- Stiffens and finishes each open end of the curved hood over a robot's roller brush.
- Datum: the hood's axis. The hood is 2 mm aluminium sheet of 110 mm outside radius, and is welded.
- Behind, the hood starts on the flat front face of a beam, 92.5 mm from the axis.
- In front, it ends on a 22 mm spray pipe. The pipe's centre lies at 106 mm radius, 150 degrees over the top from the rearward horizontal. Its welded cap is flush with the hood's edge and should be covered.
- The bristles turn at 65 mm radius about a line 7 mm behind and 10 mm above the axis.
- A bearing arm stands 3 mm outside the hood's edge.
- Knocks and handling only; no water pressure. Wet, outdoors.
- 600 a year, two per robot.

Only 3 mm are free beside the hood, so the piece must be flat and thin: 2 mm sheet, which leaves 1 mm to the arm. It is 5052, so that it welds to the aluminium hood, and laser-cutting gives the whole outline.

The shape is a crescent from 110 mm radius, flush with the hood, in to 84 mm. The bristles reach 12.2 + 65 = 77.2 mm from the axis at most, so almost 7 mm stay free. Those 26 mm of depth turn a floppy sheet edge into a rib.

At the rear it is cut straight along the beam's face. At the front it swells into a round lobe of 16.75 mm radius that reaches out to 117.5 mm, half a millimetre past the pipe, and hides the cap. As the cap holds the water, the weld here needn't be tight. The plate is the same on both faces, so one piece serves left and right.

The model, in CadQuery:

```python
"""Hood end. A crescent that stiffens the hood and covers the spray pipe's cap; it holds no water."""

import math
import cadquery as cq

SHEET = 2                             # thickness, the same as the hood's
TUBE_W = 25
BEAM_REAR = -36.5
BEAM_FRONT = BEAM_REAR - TUBE_W
HOOD_Y = -154
HOOD_R = 110
HOOD_END_R = 84
PIPE_D = 22
PIPE_R = 106
PIPE_ANGLE = 150
HOOD_FROM = math.degrees(math.acos((BEAM_FRONT - HOOD_Y) / HOOD_R))      # it starts on the beam and ends on the pipe


def polar(r, angle):
    """A point about the hood's axis."""
    return r * math.cos(math.radians(angle)), r * math.sin(math.radians(angle))


start = HOOD_FROM - 6
beam_x = BEAM_FRONT - HOOD_Y
lobe_r = (PIPE_R + PIPE_D / 2 + 0.5 - HOOD_END_R) / 2
lobe_at = HOOD_END_R + lobe_r
# where the lobe runs into the outer rim
lobe_end = PIPE_ANGLE - math.degrees(
    math.acos((lobe_at**2 + HOOD_R**2 - lobe_r**2) / (2 * lobe_at * HOOD_R))
)

end = (
    cq.Workplane("XY")
    .moveTo(*polar(HOOD_END_R, start))
    .threePointArc(polar(HOOD_END_R, (start + PIPE_ANGLE) / 2), polar(HOOD_END_R, PIPE_ANGLE))
    .threePointArc(polar(lobe_at + lobe_r, PIPE_ANGLE), polar(HOOD_R, lobe_end))
    .threePointArc(polar(HOOD_R, (lobe_end + HOOD_FROM) / 2), polar(HOOD_R, HOOD_FROM))
    .lineTo(beam_x, beam_x * math.tan(math.radians(start)))
    .close()
    .extrude(SHEET)
)

result = end
```
